A drone's 13.8 kg battery pack is lowered into a bay between two rails. This part sits on the left rail, carries half the pack and steers it in. The datum is the rail's inner face, at the pack's front lower edge.

- The pack is 127 mm fore and aft and 324 mm high. Its side stands 32 mm from the rail.
- The rail's face runs from 10 to 70 mm above the pack's base. It is drilled through for 4.8 mm screws from its far side, at 11 and 48 mm aft (both 55 mm up) and at 30 mm aft (25 mm up). On this face each hole is 8.2 mm wide, round an 8 mm sleeve, and the screw stands out 20 mm.
- A cover lies over the rail from 41 mm aft, 71 mm above the pack's base. The frame's corner begins 115 mm aft.
- Loads: 202 N down from the pack at 3 g, and 228 N sideways, 96 mm above the base, at 1 g.
- It also stops the pack from sliding forward. Another part holds it aft.
- Gloved hands, mud and spray.
- Yearly need: 2,000.

The part has to fill 32 mm between rail and pack, give a ledge underneath and a stop in front. One moulding in glass-filled nylon does all three. The block is 31.5 mm deep, which leaves the pack 0.5 mm of play. It is hollow from the rail side, with walls of 3 to 3.5 mm and ribs in line with the screw bosses.

The ledge stands out 18 mm and is nearly 4 mm thick. With 202 N acting 9.5 mm from its root, over some 110 mm of length, it sees about 7 MPa. The sideways load comes high up, so the front 40 mm of the block rises as a horn to 104 mm above the pack's base. The horn's top leans back 17° and the front cheek has a bevel, so the pack finds its way in. Three bosses with 4 mm cored holes take the thread-forming screws.

The model, in CadQuery:

```python
"""Battery guide left. A hollow block on the rail's inner face; z points into the bay, x aft. The origin lies 54 mm aft of the pack's front lower edge and 40 mm above it. The outlines are drawn with y up; the last step mirrors them, so in the finished part -y is up. Its ledge carries the pack; its horn and cheek hold it sideways and forward."""

import math
import cadquery as cq


def sin(degrees):
    return math.sin(math.radians(degrees))


def cos(degrees):
    return math.cos(math.radians(degrees))


def tan(degrees):
    return math.tan(math.radians(degrees))


BOX_W = 30
RAIL_Y = 184
RAIL_IN = RAIL_Y - BOX_W / 2
PACK_W = 274
PACK_BASE = -40
PACK_PLAY = 0.5
GUIDE_LENGTH = 117
GUIDE_TOP = 26
GUIDE_FENCE = 4
GUIDE_LIP = 18
HORN_LENGTH = 40
HORN_TOP = 64
GUIDE_BOLTS = [(-43, 15), (-6, 15), (-24, -15)]


def outline(corners):
    """A face from (x, y) or (x, y, corner radius)."""
    face = cq.Sketch().polygon([c[:2] for c in corners + corners[:1]])
    for c in corners:
        if len(c) > 2:
            face = face.reset().vertices(cq.selectors.NearestToPointSelector((c[0], c[1], 0))).fillet(c[2])
    return face.reset()


def prism(corners, z0, z1, draft):
    """The outline at z0, drawn out to z1 and narrowing by the draft."""
    return cq.Workplane("XY").workplane(offset=z0).placeSketch(outline(corners)).extrude(z1 - z0, taper=draft)


def peg(at, d, z0, z1, draft):
    """A round of diameter d at z0 that narrows by the draft toward z1."""
    height = z1 - z0
    return cq.Workplane(obj=cq.Solid.makeCone(d / 2, d / 2 - height * tan(draft), height, cq.Vector(*at, z0)))


GUIDE_DEPTH = RAIL_IN - PACK_W / 2 - PACK_PLAY
GUIDE_FRONT, GUIDE_FOOT = -GUIDE_LENGTH / 2, PACK_BASE - GUIDE_FENCE


def guide_outline(inset):
    """Only the front end rises as a horn; the rest stays under the cover."""
    front, back, horn = GUIDE_FRONT + inset, -GUIDE_FRONT - inset, GUIDE_FRONT + HORN_LENGTH - inset
    foot, top, tip, r = GUIDE_FOOT + inset, GUIDE_TOP - inset, HORN_TOP - inset, 6 - inset
    return [(front, foot, r), (back, foot, r), (back, top, r), (horn, top, 2 + inset), (horn, tip, r), (front, tip, r)]


def guide_lead_in(inset):
    """The horn's face leans away from the pack at its top."""
    plane = cq.Plane(origin=(0, HORN_TOP - 8, GUIDE_DEPTH), xDir=(1, 0, 0), normal=(0, sin(17), cos(17)))
    return cq.Workplane(plane).workplane(offset=-inset).rect(400, 400).extrude(100)


def guide_room():
    return prism(guide_outline(3.5), -1, GUIDE_DEPTH - 3, 0.6).cut(guide_lead_in(3))


def guide_rib(x, end):
    """A rib across the room, narrowing from the roof toward the rail."""
    width, length = 2.4, end - GUIDE_FOOT - 5
    height = GUIDE_DEPTH - 2 - 3
    slim = 2 * height * tan(0.6)
    rib = (
        cq.Workplane("XY", origin=(x, (end + GUIDE_FOOT) / 2, 3))
        .rect(width - slim, length - slim)
        .workplane(offset=height)
        .rect(width, length)
        .loft(ruled=True)
    )
    return rib.cut(guide_lead_in(1))


cheek, top = GUIDE_FRONT + GUIDE_FENCE, GUIDE_DEPTH + GUIDE_LIP
guide = prism(guide_outline(0), 0, GUIDE_DEPTH, 0.6).cut(guide_lead_in(0))

# cheek and ledge have only half a degree of draft on the pack's side; the cheek ends in a lead-in
outer = GUIDE_DEPTH * tan(0.6)
fence = [
    (GUIDE_FRONT + outer, GUIDE_FOOT + outer, 6),
    (-GUIDE_FRONT - 6, GUIDE_FOOT + outer),
    (-GUIDE_FRONT - 6, PACK_BASE + 0.15),
    (cheek + 0.15, PACK_BASE + 0.15, 0.5),
    (cheek + 0.15, HORN_TOP - 12),
    (cheek - 1.8, HORN_TOP - 6),
    (GUIDE_FRONT + outer, HORN_TOP - 6),
]
guide = guide.union(prism(fence, GUIDE_DEPTH - 2, top, 0.5))
guide = guide.cut(guide_room())

for at in GUIDE_BOLTS:
    guide = guide.union(peg(at, 10, 0, GUIDE_DEPTH - 2, -0.6))
for x, _ in GUIDE_BOLTS:
    end = HORN_TOP if x < GUIDE_FRONT + HORN_LENGTH - 8 else GUIDE_TOP
    guide = guide.union(guide_rib(x, end))
for at in GUIDE_BOLTS:
    guide = guide.cut(peg(at, 4, -1, GUIDE_DEPTH - 3, 0.5))

result = guide.mirror("XZ")
```
